The lower body of a 104 kg outdoor inspection robot keeps battery and electronics dry and carries four wheel drives. Measured from the ground under its middle, a deck 770 × 440 closes it at z 383.5, walls close its ends at x ±376, and the body itself must stay above z 190. The drives bolt to its flanks, which stand 430 apart outside, at x ±194, z 271. Each needs an 80 mm opening, with four M8 bolts and two 6 mm dowels on a 96 circle; an 8 mm plate welded inside holds and locates them. Under the floor hang an air filter (88 mm opening at x 295, M4 screws on an 88 square), a bumper that takes 500 N (M8 at x 312 and 340, y ±103), and two sensors near x −352 with M4 screws and one lead each. A 9.8 kg battery stands inside. We build 120 a year.

The body must be tight, weldable and cheap without tooling, so it is one blank of 2 mm S235, laser-cut and folded up into a channel. Two bends of 2 mm inside radius replace the long floor seams that separate plates would need, and leak at.

It is 760 long, so the ends run 4 mm past the end walls and leave a ledge for the weld. The floor lies at 203 mm and the flanks rise to the deck.

The flanks are too thin to locate a drive. Their bolt holes are therefore 10 mm and their dowel holes 8 mm, clear of everything, and the thick plates inside do the locating. The filter's and sensors' M4 screws get 5.4 mm holes for clinch nuts, since 2 mm holds too little thread. The bumper's bolts pass 9 mm holes, and each sensor lead an 8 mm one. The battery gets no holes, so none can leak.

The outer edges of both ends are broken by 0.4 mm for the hands that lift it.

The model, in CadQuery:

```python
"""Tub."""

import math
import cadquery as cq

AXLE_X, AXLE_Z = 315, 150
CLEAR = {3: 3.4, 4: 4.5, 5: 5.5, 6: 6.6, 8: 9.0}
CLINCH_HOLE = {4: 5.4, 5: 6.4, 6: 8.7}
BREAK = 0.4  # chamfer on cut edges that a hand meets
PIN = (6, 16)


def polar(r, degrees):
    return r * math.cos(math.radians(degrees)), r * math.sin(math.radians(degrees))


def grid(xs, ys):
    return [(x, y) for x in xs for y in ys]


def both(v, about=0):
    return about - v, about + v


STEEL, SKIN = 2, 1.5  # the tub; its deck and end walls
TUB_X, TUB_Y, TUB_Z, DECK_Z = 380, 215, 203, 385
FLOOR_Z = TUB_Z + STEEL
DECK_UNDER = DECK_Z - SKIN
VENT_PORT = 88
VENT_SCREWS = grid(both(44), both(44))
EXIT_AT = (295, 0)
ARM_Y = 103
ARM_BOLTS = (-424, -396)
BUMPER_X = -550
TAIL_BAR_X = 466
LOW_X = -352
LOW_Y = 28
LOW_SPLAY = 8
LOW_SENSOR = (50, 22, 26)
LOW_SCREWS = grid([0], both(17))
LOW_LEAD, FLOOR_HOLE = 20, 8  # behind each its lead goes up through the floor
CASE_SLOPE = 45
CENTRES = 171  # from a wheel's axle to the middle of its drive's opening
MOUNT_BOLTS, MOUNT_PINS = ([polar(48, a) for a in angles] for angles in ((42, 115, -115, -42), both(78)))
CASE_BOLTS, CASE_PINS = ([(CENTRES + x, y) for x, y in points] for points in (MOUNT_BOLTS, MOUNT_PINS))
PORT_D = 80


def around(points, x=0, y=0):
    return [(x + u, y + v) for u, v in points]


def placed(at, x, y):
    return (at * cq.Location((x, y, 0))).toTuple()[0][:2]


MOTOR_X, MOTOR_Z = AXLE_X - polar(CENTRES, CASE_SLOPE)[0], AXLE_Z + polar(CENTRES, CASE_SLOPE)[1]
DRIVES = [
    cq.Plane(origin=(sx * AXLE_X, 0, AXLE_Z), xDir=(sx * (MOTOR_X - AXLE_X), 0, MOTOR_Z - AXLE_Z), normal=(0, 1, 0))
    for sx in (-1, 1)
]
LOW_SENSORS = [cq.Location((LOW_X, s * LOW_Y, TUB_Z), (0, 0, 1), 180 - s * LOW_SPLAY) for s in (-1, 1)]  # they look along their x
LOW_LEADS = [placed(at, -LOW_SENSOR[0] / 2 - LOW_LEAD, 0) for at in LOW_SENSORS]
FLOOR_NUTS = around(VENT_SCREWS, *EXIT_AT) + [placed(at, *p) for at in LOW_SENSORS for p in LOW_SCREWS]
TAIL_BOLTS = grid([TAIL_BAR_X + BUMPER_X - x for x in ARM_BOLTS], both(ARM_Y))


def trough(half_width, bottom, r):
    """A block up to the deck, its two lower long edges rounded."""
    return (
        cq.Workplane("XY", origin=(0, 0, bottom))
        .box(2 * TUB_X, 2 * half_width, DECK_UNDER - bottom, centered=(True, True, False))
        .edges("|X and <Z")
        .fillet(r)
    )


def folded_tub():
    tub = trough(TUB_Y, TUB_Z, 2 * STEEL).cut(trough(TUB_Y - STEEL, FLOOR_Z, STEEL))
    for drive in DRIVES:
        tub = tub.cut(
            cq.Workplane(drive)
            .pushPoints([(CENTRES, 0)]).circle(PORT_D / 2)
            .pushPoints(CASE_BOLTS).circle(10 / 2)
            .pushPoints(CASE_PINS).circle((PIN[0] + 2) / 2)
            .extrude(TUB_Y, both=True)
        )
    return tub.cut(
        cq.Workplane("XY", origin=(0, 0, TUB_Z))
        .pushPoints([EXIT_AT]).circle(VENT_PORT / 2)
        .pushPoints(FLOOR_NUTS).circle(CLINCH_HOLE[4] / 2)
        .pushPoints(TAIL_BOLTS).circle(CLEAR[8] / 2)
        .pushPoints(LOW_LEADS).circle(FLOOR_HOLE / 2)
        .extrude(STEEL)
    )


def make_tub():
    """The outer edges of both ends are broken; the inner ones lie at the end walls' welds."""
    return (
        folded_tub()
        .faces("<X or >X")
        .edges()
        .filter(lambda e: e.Center().z < TUB_Z + STEEL - 0.1 or abs(e.Center().y) > TUB_Y - 0.1)
        .chamfer(BREAK)
    )


result = make_tub()
```
